At the infeed, a conveyor's nose sticks out through a safety fence. From below, a hand could get between the returning belt and the tail drum. Close that underside.

Datum is the tail drum's axis. The belt's underside runs 63 mm below it. The steel side plates are 600 apart inside. They end 90 outward of the axis, and their lower edge is 87 below it as far as 150 inward, then drops away. Stay above that edge, because the fence's opening fits closely round it. The fence stands 60 inward of the axis. Cover everything from the outer end to at least 400 past the fence.

EN 619 allows no more than 5 mm between guard and belt. The drum shifts 12 along the belt for tension. The belt weighs 2.1 kg a metre and hangs free over 1,850 to the other drum. 100 a year.

A flat sheet between the side plates closes the gap best: nothing to unscrew, and no edge to reach round. It is 3 mm S235, laser-cut, welded along both sides and coated with the frame.

It is 600 wide, the full distance between the plates, and 600 long. From the plates' outer end it reaches 510 inward of the drum's axis, which is 450 past the fence. Its top lies 68 below the axis, 5 under the belt, and its underside at 71 stays 16 above the plates' lower edge. The drum shifts level, so the gap does not change when the belt is tensioned.

The belt's sag does change it. At the guard's inner end the belt hangs 20.6 x 0.51 x 1.34 / (2 x T) below its line. To stay within 5 mm it needs a tension T of about 1.4 kN. A slack belt will rub here, and that belongs in the service sheet.

The model, in build123d:

```python
"""Tail guard. Closes the conveyor's underside at the infeed.
x runs along the belt and z up, from the middle of the sheet's underside: 210 inward of the tail drum's axis and 71 below it."""

from build123d import *

SIDE_Y = 300
BED = 3
TAIL_GUARD = 600

with BuildPart() as guard:
    with BuildSketch():
        RectangleRounded(TAIL_GUARD, 2 * SIDE_Y, 3)
    extrude(amount=BED)

result = guard.part
```
